Lower half of a flat centrifugal fan in a robot vacuum, and its motor mount. Datum: impeller axis; heights from the motor's front face, mm.
- Motor Ø24x14, hanging below; boss Ø6.1, 1.5 high; two M2 threads at x ±8.
- Impeller Ø60, 11,000 rpm; disc underside at +4.6, hub Ø6 down to +3.1.
- Upper half: meets this part at +3.6. Its inner wall follows R36 about (0,-3), then R42 about (0,3), and leaves along +y as a duct between x 10 and 42, flaring 12° each side from y 45.
- Four posts, tops at +2, 2.6 screws through both halves: (-42,-3), (40,-23.5), (48,26), (-24,31.2).
- The duct ends inside a curved wall of radius 142.5 about (-12,-43.4).
- Little air may leak at the joint; 60,000 a year.

The cover carries the height of the spiral, so this half can stay a plate: ABS, 1.6 mm thick, moulded flat in a simple two-part tool.

The plate lies on the posts and ends 1 mm under the impeller's disc. The motor's face is 2 mm lower than the posts' tops, so the middle is sunk into a dish 26 mm wide with sloping sides. That also drops the screw heads, about 1.6 mm high, to 1.4 mm below the spinning disc. A hole of 6.25 mm centres the motor by its boss.

A lip 1 mm high follows the spiral just inside the cover's wall, 0.15 mm away. It locates the halves and makes the leak path turn a corner, without a gasket.

Four ears carry the screws outside the air path. The duct's end is cut to an arc of radius 142.2, to sit close behind the wall.

The model, in CadQuery:

```python
"""Fan housing. The impeller's axis is z; heights are taken from the ground under the robot, so the motor's front face is at z = 28."""

import math
import cadquery as cq

THIN = 1.6
CLEAR_D = 2.9
LEAD_IN = 0.3
BODY_R = 145
MOTOR_BOSS = (6.1, 1.6)
FAN_Y, FAN_TURN, FAN_Z, FAN_ROOF = 45, 15.5, 30, 42  # turned so that its duct ends in the middle of the rear
FAN_FLOOR, FAN_TOP = FAN_Z + THIN, FAN_ROOF + THIN
VOLUTE_R, VOLUTE_STEP, DUCT_X, DUCT_END = 36, 3, 10, 142.2
FLARE_Y, FLARE = 45, 12  # from here the duct widens toward the exhaust
FAN_SCREWS = ((-42, -3), (40, -23.5), (48, 26), (-24, 31.2))
FAN_MOTOR_D = 24
FAN_MOTOR_Z = 28
FAN_MOTOR_SCREWS = ((-8, 0), (8, 0))


def tan(degrees):
    return math.tan(math.radians(degrees))


def polar(r, degrees):
    return r * math.cos(math.radians(degrees)), r * math.sin(math.radians(degrees))


def turned(*points):
    """A solid of revolution about z through points (r, z)."""
    return cq.Workplane("XZ").polyline(points).close().revolve(360, (0, 0, 0), (0, 1, 0))


def volute(grow, z, height):
    """A spiral of two arcs round the impeller, and the duct that leaves it along +y."""
    small, large = VOLUTE_R + grow, VOLUTE_R + 2 * VOLUTE_STEP + grow
    tongue = (DUCT_X - grow, math.sqrt(small**2 - (DUCT_X - grow) ** 2) - VOLUTE_STEP)
    wider = (BODY_R - FLARE_Y) * tan(FLARE)
    mid_x, mid_y = polar(large, -45)
    return (
        cq.Workplane("XY", origin=(0, 0, z))
        .moveTo(*tongue)
        .threePointArc((-small, -VOLUTE_STEP), (0, -VOLUTE_STEP - small))
        .threePointArc((mid_x, mid_y + VOLUTE_STEP), (large, VOLUTE_STEP))
        .lineTo(large, FLARE_Y)
        .lineTo(large + wider, BODY_R)
        .lineTo(tongue[0] - wider, BODY_R)
        .lineTo(tongue[0], FLARE_Y)
        .close()
        .extrude(height)
        .edges(cq.selectors.NearestToPointSelector((*tongue, z + height / 2)))
        .fillet(2.6 - grow)
    )


def within_shell(z0, z1):
    """Trims the duct to the shell's wall."""
    x, y = polar(FAN_Y, -90 - FAN_TURN)
    return cq.Workplane("XY", origin=(x, y, z0)).circle(DUCT_END).extrude(z1 - z0)


def fan_ear(x, y):
    cx, cy = 0.93 * x, 0.93 * y if y < 20 or x < 0 else y
    length = 2 * math.hypot(x - cx, y - cy) + 7.4
    angle = math.degrees(math.atan2(y - cy, x - cx))
    return cq.Workplane("XY", origin=(cx, cy, FAN_Z)).slot2D(length, 7.4, angle).extrude(THIN)


def holes(d, z0, z1, points):
    return cq.Workplane("XY", origin=(0, 0, z0)).pushPoints(points).circle(d / 2).extrude(z1 - z0)


housing = volute(THIN, FAN_Z, THIN)
for screw in FAN_SCREWS:
    housing = housing.union(fan_ear(*screw))

# lip inside the cover
lip = volute(-0.15, FAN_FLOOR, 1).cut(volute(-1.15, FAN_FLOOR, 1))
housing = housing.union(lip).intersect(within_shell(FAN_Z, FAN_TOP))

dish_r = FAN_MOTOR_D / 2 + 1
narrower = (FAN_Z - FAN_MOTOR_Z) * tan(10)
bore_r = (MOTOR_BOSS[0] + 0.15) / 2
dish = turned(
    (0, FAN_MOTOR_Z),
    (dish_r + THIN - narrower, FAN_MOTOR_Z),
    (dish_r + THIN, FAN_Z),
    (0, FAN_Z),
)
hollow = turned(
    (0, FAN_MOTOR_Z),
    (bore_r + LEAD_IN, FAN_MOTOR_Z),
    (bore_r, FAN_MOTOR_Z + LEAD_IN),
    (bore_r, FAN_MOTOR_Z + THIN),
    (dish_r - narrower, FAN_MOTOR_Z + THIN),
    (dish_r, FAN_FLOOR),
    (0, FAN_FLOOR),
)

result = (
    housing.union(dish)
    .cut(hollow)
    .cut(holes(2.3, FAN_MOTOR_Z, FAN_FLOOR, FAN_MOTOR_SCREWS))
    .cut(holes(CLEAR_D, FAN_Z, FAN_FLOOR, FAN_SCREWS))
)
```
